Sheets for a three-phase servo motor's stator: 112 make a stack 56 mm long, and we need 44,800 a year.

All sizes are from the motor's axis. Inside turns a six-pole magnet rotor, 55 mm across, at up to 3,000 rpm. It puts about 0.8 T into the gap over 50 of each pole's 60 degrees. Outside is an aluminium housing with a bore of 100 ± 0.0175 mm, warmed for assembly. It must still grip the stack at 145 °C, having outgrown it by 0.14 mm. A way in that bore, 4 mm wide and 50.8 mm from the axis at its floor, fixes the stack's angle.

The winding is nine coils in one layer, each spanning three slots. Every slot takes 62 enamelled wires of 0.9 mm, a 0.25 mm liner and a wedge. The wires are fed in from the bore.

Nine coils in one layer have 18 sides, so there are 18 slots. At this number a progressive die pays, and 0.5 mm M400-50A keeps iron loss modest at the 150 Hz that six poles give.

The bore is 56 mm, for a 0.5 mm gap. Teeth are parallel and 5 mm wide. Each gathers flux from 9.8 mm of bore, so it runs at 0.8 x 9.8 / 5 = 1.6 T. The yoke behind the slots is 7.6 mm and carries half a pole, about 1.3 T. That leaves about 100 mm² a slot for 39 mm² of copper, a fill that can be wound by hand. The slot mouth is 2.5 mm, wide enough for the wires.

The rim is 100.20 ± 0.02 mm: at 145 °C the mean leaves 0.06 mm of grip and the smallest 0.04 mm, or 0.02 mm in the widest bore. A rim of 100.18 ± 0.05 mm would miss the brief: its smallest would be 0.01 mm loose, or 0.03 mm in the widest bore, and only the nose would hold the stack. Nor does the tighter rim strain the housing more: its largest is 100.22 mm, against 100.23 mm. A nose 3.8 mm wide, reaching 50.6 mm, drops into the housing's way with 0.1 mm a side.

The model, in CadQuery:

```python
"""Stator lamination."""

import math
import cadquery as cq

STATOR_PRESS = 0.2  # shrunk in at 180 C; the housing outgrows the stack by 0.0011 a kelvin, so the mean rim keeps 0.06 at 145 C; the rim is held to 0.02 either way
SHEET_T = 0.5
STATOR_D = 100
STATOR_BORE = 56
STATOR_SHEET_D = STATOR_D + STATOR_PRESS
NOSE_WAY_W, NOSE_WAY_TOP, NOSE_PLAY = 4, 50.8, 0.2  # a nose on each sheet clocks the stack; the shrink fit takes its torque
SLOTS, TOOTH_W, SLOT_MOUTH, TIP_T, SLOT_TOP, SLOT_R = 18, 5, 2.5, 1, 42.5, 1.5
SLOT_FOOT = STATOR_BORE / 2 + TIP_T


def slot_side(x):
    """Half the width of the slot on +x, between parallel teeth."""
    half = math.pi / SLOTS
    return x * math.tan(half) - TOOTH_W / 2 / math.cos(half)


nose = (
    cq.Workplane("XY")
    .box(NOSE_WAY_TOP - NOSE_PLAY, NOSE_WAY_W - NOSE_PLAY, SHEET_T, centered=(False, True, False))
    .edges("|Z")
    .fillet(0.3)
)

mouth = (
    cq.Workplane("XY")
    .box(4 * TIP_T, SLOT_MOUTH, SHEET_T, centered=(True, True, False))
    .translate((STATOR_BORE / 2, 0, 0))
)

slot = (
    cq.Workplane("XY")
    .polyline([
        (SLOT_FOOT, -slot_side(SLOT_FOOT)),
        (SLOT_TOP, -slot_side(SLOT_TOP)),
        (SLOT_TOP, slot_side(SLOT_TOP)),
        (SLOT_FOOT, slot_side(SLOT_FOOT)),
    ])
    .close()
    .extrude(SHEET_T)
    .edges("|Z and >X")
    .fillet(SLOT_R)
    .union(mouth)
)

slots = (
    cq.Workplane("XY")
    .polarArray(0, 0, 360, SLOTS)
    .eachpoint(lambda loc: slot.val().moved(loc))
)

sheet = (
    cq.Workplane("XY")
    .circle(STATOR_SHEET_D / 2)
    .extrude(SHEET_T)
    .union(nose)
    .moveTo(0, 0)
    .circle(STATOR_BORE / 2)
    .cutThruAll()
    .cut(slots)
)

result = sheet
```
